Inside a balancing machine's gearbox, this part turns the swing of a hand lever into the 55 mm slide of a shift rod, in splashing oil. It sits on the lower end of an upright 19.95 mm shaft, which ends 20.2 mm below a 38 mm spot face in a rough cast ceiling and has a 6 mm cross hole, square to the lever, 7 mm above that end, and it carries a 12 mm dowel pin that works in the 12.1 mm slot of a dog on the rod; the rod runs 62 mm from the shaft's axis, the dog is 32 mm wide, its top lies 16 mm and its slot's floor 33 mm below the spot face, and a wall stands 21 mm behind the axis. A hand may press with 100 N on the lever's knob, 150 mm from the axis, and 60 pieces are needed a year.

The rod must move 27.5 mm each way, so I put the pin at 65 mm radius: the crank swings 25 degrees to each side, and the pin strays only 3 mm from the rod's line.

I mill it from C45 flat bar and blacken it. The hub is 36 mm across, which leaves 3 mm to the wall, and 20 mm high, so it ends 0.2 mm under the spot face. The arm is only 9 mm thick. Its underside is stepped up 8 mm, because at the hub's full depth it would strike the dog; now it passes 3.8 mm above. Its top lies 3 mm below the hub's, clear of the rough ceiling.

The hand gives 100 x 0.15 = 15 N m. Even if all of it bent the 24 x 9 mm arm, that makes 15,000 / 864 = 17 N/mm². The pin is pressed into an 11.98 mm hole, and a 6 mm cross hole takes the spring pin that holds the crank on its shaft.

The part in build123d (millimetres):

```python
"""Shift crank; z = 0 is the hub's lower face, 20.2 mm below the spot face."""

from build123d import *

Y = Vector(0, 1, 0)
Z = Vector(0, 0, 1)
CUT = Mode.SUBTRACT
PRESS = 0.02  # interference of press fits up to 25 across, and twice that above
QUENCH_R = 0.5
CROSS_PIN = 6  # spring pins through rods, shafts and hubs
ROD_D = 20
FINGER_D = 12
CRANK_R = 65
CRANK_H, CRANK_STEP, CRANK_RELIEF, CRANK_HUB, CRANK_PIN_Z = 20, 8, 3, 36, 7


def facing(at, way, x_dir=None):
    return Plane(origin=at, x_dir=x_dir, z_dir=way).location


def boss(d, places, way, length, mode=Mode.ADD):
    with Locations(*[facing(at, way) for at in places]):
        Cylinder(d / 2, length, align=(Align.CENTER, Align.CENTER, Align.MIN), mode=mode)


def drill(d, places, way, depth):
    boss(d, places, way, depth, CUT)


def disc(d, z, mode=Mode.ADD):
    boss(d, [(0, 0, min(z))], Z, abs(z[1] - z[0]), mode)


def outline(plane, points, rounded=(), radius=QUENCH_R):
    with BuildSketch(plane) as sketch:
        Polygon(*points, align=None)
        if rounded:
            fillet([sketch.vertices().sort_by_distance(corner)[0] for corner in rounded], radius)
    return sketch.sketch


def groove(floor, mouth, z):
    revolve(outline(Plane.XZ, [(floor / 2, z[0]), (mouth / 2, z[0]), (mouth / 2, z[1]), (floor / 2, z[1])]), Axis.Z, mode=CUT)


with BuildPart() as crank:
    with BuildSketch() as plan:
        Circle(CRANK_HUB / 2)
        with Locations((-CRANK_R / 2, 0)):
            SlotCenterToCenter(CRANK_R, 2 * FINGER_D)
        fillet(plan.vertices().filter_by_position(Axis.X, -CRANK_HUB / 2, 0), 10)
    extrude(amount=CRANK_H)
    groove(CRANK_HUB, 4 * CRANK_R, (0, CRANK_STEP))  # the arm clears the dog
    groove(CRANK_HUB, 4 * CRANK_R, (CRANK_H - CRANK_RELIEF, CRANK_H))  # and the lid's cast ceiling: only the hub meets the spot face
    disc(ROD_D, (0, CRANK_H), CUT)
    drill(FINGER_D - PRESS, [(-CRANK_R, 0, 0)], Z, CRANK_H)
    drill(CROSS_PIN, [(0, -CRANK_HUB / 2, CRANK_PIN_Z)], Y, CRANK_HUB)

result = crank.part
```
